- The block on which the rest of a toy beetle's head is built up, and which hinges the head to the body.
- Datum: midway between the two lower studs, on the underside; x forward, z up.
- Below: two 4.87 studs, 1.7 high, at x = 0, y = ±4.
- Pieces with 4.8 seats, 2 deep, press on at four faces: top, z = 9.6, seats at x = 0, y = ±4; front, x = 5.6, seats at y = ±4, z = 5.6; each end, y = ±7.9, one seat at x = 0, z = 4.8.
- Neck: a spring clip 3.3 wide and 5.4 across, for a 3.2 bar along y at x = −8.2, z = 5.8. The head nods through about 90°.
- The clip lets go at about 7 N.
- 50,000 a year; indoor toy.

Seats on four faces and a hinge behind call for one precise piece, so this is a hollow ABS moulding with three slides for the studded sides.

The body is 15.8 wide and 9.6 high, with 1.5 walls and a 1.2 roof. The front face stands 5.6 from the stud row, so the front wall is too far away to grip the lower studs. Two short ribs, 1.5 thick, reach back from it, one to complete each 4.8 seat. A 1 mm rib and a 3.1 pin divide the room in the middle.

The side studs are bored 2.8 to keep the walls even. The neck bar sits between two arms 3.5 apart, which guide the clip with 0.1 a side. Each arm is 2.15 thick and 3.2 high. At 7 N it bears 3.5 × 4.3 / 3.67 = 4 MPa, far below ABS's yield. The back wall drafts both ways from the bar's height, where the mould parts.

The part in build123d (millimetres):

```python
"""Head core. A 1 x 2 brick with a bracket's upright for the brow, end studs for the cheeks and the neck's bar."""

from math import radians, tan
from build123d import *

PITCH = 8
PLAY = 0.1  # a face stands this far inside its grid line
PLATE = 3.2
BRICK = 3 * PLATE
HALF = PITCH / 2 - PLAY
WALL = 1.5
SOCKET = 4.8
SOCKET_DEPTH = 2
STUD_D = 4.87  # 0.07 tight in its seat
STUD_H = 1.7
STUD_LAND = 0.6  # a stud grips only at the seat's rim, where the wall gives
RELIEF = 0.1  # a stud tapers this much a side beyond its land
STUD_BORE = 2.8  # in hollow studs
ROOF = PLATE - SOCKET_DEPTH
PIN_D = 3.1  # guides the studs and leaves the gripping to the walls
RIB = 1
LEAD_IN = 0.3
EDGE = 0.15
DRAFT = 0.6  # on walls taller than a plate
LEAN = tan(radians(DRAFT))
BAR_D = 3.2
CLIP_W = 3.3
FORK_GAP = CLIP_W + 2 * PLAY
LUG_R = 2.1
UPRIGHT = PLATE / 2  # the core's face stands out of the grid as a bracket's upright does
CORE_FACE = PITCH / 2 + UPRIGHT  # from the stud row to the face that takes the brow plate
BROW_Z = BRICK - PITCH / 2
TEMPLE_Z = BROW_Z - PLATE / 4  # the end studs, for the cheeks, sit a quarter plate lower than the front ones
NECK_REACH = 8.2
NECK_Z = 5.8


def span(studs):
    return studs * PITCH - 2 * PLAY


def grid(nx, ny):
    return [((i - (nx - 1) / 2) * PITCH, (j - (ny - 1) / 2) * PITCH) for i in range(nx) for j in range(ny)]


def peg(plane, diameter, length, land):
    """A stud standing on the plane: its gripping land, a slight taper and its lead-in."""
    r = diameter / 2
    with BuildSketch(Plane(plane.origin, plane.x_dir, -plane.y_dir)) as section:
        Polygon((0, 0), (r, 0), (r, land), (r - RELIEF, length - LEAD_IN), (r - RELIEF - LEAD_IN, length), (0, length), align=None)
    revolve(section.sketch, Axis(plane.origin, plane.z_dir))


def studs(plane, places):
    for x, y in places:
        peg(Plane(plane.from_local_coords((x, y, 0)), plane.x_dir, plane.z_dir), STUD_D, STUD_H, STUD_LAND)


def narrowing(face, height):
    """A prism on the face, straight where studs are gripped and with draft above."""
    upper = face.moved(Pos(Z=SOCKET_DEPTH))
    with BuildPart() as prism:
        extrude(face, SOCKET_DEPTH, dir=(0, 0, 1))
        if face.inner_wires():
            extrude(upper, height - SOCKET_DEPTH, taper=DRAFT)
        else:
            rim = upper.outer_wire().offset_2d(-(height - SOCKET_DEPTH) * LEAN, Kind.INTERSECTION)
            loft([upper, Face(rim).moved(Pos(Z=height - SOCKET_DEPTH))], ruled=True)
    return prism.part


def core_out(room, depth):
    for face in room.faces():
        add(narrowing(face, depth), mode=Mode.SUBTRACT)


def bar(x, z, length):
    with Locations((x, 0, z)):
        Cylinder(BAR_D / 2, length, rotation=(90, 0, 0))


def lugs(root, reach, z, width):
    """Two arms with round ends, one on each side of the clip that takes their bar."""
    with BuildSketch(Plane.XZ.offset(FORK_GAP / 2)) as arm:
        with Locations((reach, z)):
            Circle(LUG_R)
        with Locations(((root + reach) / 2, z - LUG_R + PLATE / 2)):
            Rectangle(abs(reach - root), PLATE)
    extrude(arm.sketch, width)
    extrude(arm.sketch.mirror(Plane.XZ), width, dir=(0, 1, 0))


def side_studs(plane, places):
    """Hollow studs on a brick's side; they start inside the wall, which may have draft."""
    for x, y in places:
        root = Plane(plane.from_local_coords((x, y, -LEAD_IN)), plane.x_dir, plane.z_dir)
        peg(root, STUD_D, STUD_H + LEAD_IN, STUD_LAND + LEAD_IN)
        with BuildSketch(root.offset(2 * LEAD_IN)) as hole:
            Circle(STUD_BORE / 2)
        extrude(hole.sketch, STUD_H, mode=Mode.SUBTRACT)


def end_studs(z):
    for side in (-1, 1):
        side_studs(Plane((0, side * span(2) / 2, z), (1, 0, 0), (0, side, 0)), grid(1, 1))


with BuildPart() as core:
    with BuildSketch(Plane.XZ):
        Polygon((-HALF + NECK_Z * LEAN, 0), (CORE_FACE, 0), (CORE_FACE, BRICK), (-HALF + (BRICK - NECK_Z) * LEAN, BRICK), (-HALF, NECK_Z), align=None)
    extrude(amount=span(2) / 2, both=True)
    fillet([*core.faces().sort_by(Axis.Z)[-1].edges(), *core.edges().filter_by(Axis.Z)], EDGE)
    lugs(-HALF + LEAD_IN, -NECK_REACH, NECK_Z, HALF - FORK_GAP / 2)
    bar(-NECK_REACH, NECK_Z, FORK_GAP)
    with BuildSketch(mode=Mode.PRIVATE) as room:
        with Locations((WALL - HALF, 0)):
            Rectangle(HALF + CORE_FACE - 2 * WALL, span(2) - 2 * WALL, align=(Align.MIN, Align.CENTER))
        Rectangle(span(2), RIB, mode=Mode.SUBTRACT)
        Circle(PIN_D / 2, mode=Mode.SUBTRACT)
        with Locations((SOCKET / 2, -PITCH / 2), (SOCKET / 2, PITCH / 2)):
            Rectangle(PLATE, WALL, align=(Align.MIN, Align.CENTER), mode=Mode.SUBTRACT)
    core_out(room.sketch, BRICK - ROOF)
    studs(Plane.XY.offset(BRICK), grid(1, 2))
    side_studs(Plane((CORE_FACE, 0, BROW_Z), (0, 0, -1), (1, 0, 0)), grid(1, 2))
    end_studs(TEMPLE_Z)

result = core.part
```
